Each baking deck and the flame baffle of an oven slide in on a pair of supports fixed to the side linings, which are 540 mm apart. The decks are 498 mm wide pans with their rims turned down 20 mm, and stand on those rims. Take the lining's face and the rim's lower edge as datum. Door stops in the oven's mouth reach 15 mm in from the lining's face, and a tray must not catch on them as it is drawn out. Gas holes in the lining start 57 mm above the datum. The firebox's front wall lies on the baffle's pair, 32 mm above the datum, and its wings hang before their front ends, reaching 4 mm behind the jamb. There is 648 mm of length between the jamb and the rear lining. One support may see 225 N when the load stands at a deck's edge, at 300 °C for the decks and 450 °C for the baffle. That makes 1,800 a year.

A plain ledge would carry the deck but let it wander sideways, so I fold a step into it. The part is 1.5 mm 430 stainless, laser-cut, folded and passivated, 640 mm long.

A 20 mm lap is spot welded to the lining. It ends 52 mm up, 5 mm short of the gas holes. From its foot the step comes out to 18 mm and drops 32 mm to the ledge, which runs on to 46 mm from the lining.

The step does two jobs, and a third on the baffle's pair. It centres the deck with 3 mm of play each side, while a 498 mm deck grows only about 1.5 mm when hot. It also stands 12 mm above the deck's top and 3 mm further in than the door stops, so it leads trays past them. On the baffle's pair its top also carries the firebox's front wall; set 7 mm behind the jamb, the supports clear that wall's wings by 3 mm.

With 225 N spread along the rim, 22 mm from the lining, the upper bend sees about 20 MPa.

The model, in CadQuery:

```python
"""Runner. Its step centres the deck, and leads trays past the door stops."""

import cadquery as cq

SKIN = 1
MEDIUM = 1.5
CASING_BACK = 765
LAP = 20
DUCT = 17
CHAMBER_BACK = CASING_BACK - 2 * SKIN - DUCT
RUNNER_W, RUNNER_FRONT, GUIDE_W, GUIDE_H = 46, 105, 18, 32
DECK_BACK = CHAMBER_BACK - 2

outline = [(-MEDIUM, GUIDE_H + LAP), (-MEDIUM, GUIDE_H), (-GUIDE_W, GUIDE_H), (-GUIDE_W, 0), (-RUNNER_W, 0)]
back = [
    (0, GUIDE_H + LAP),
    (0, GUIDE_H - MEDIUM),
    (MEDIUM - GUIDE_W, GUIDE_H - MEDIUM),
    (MEDIUM - GUIDE_W, -MEDIUM),
    (-RUNNER_W, -MEDIUM),
]

result = (
    cq.Workplane("XZ")
    .polyline(outline + back[::-1])
    .close()
    .extrude((DECK_BACK + 1 - RUNNER_FRONT) / 2, both=True)
)

# inside radii are the sheet's thickness
bends = [(outline[1], back[1]), (back[2], outline[2]), (outline[3], back[3])]
for inner, outer in bends:
    for (x, z), r in ((inner, MEDIUM), (outer, 2 * MEDIUM)):
        result = result.edges("|Y").edges(cq.selectors.NearestToPointSelector((x, 0, z))).fillet(r)
```
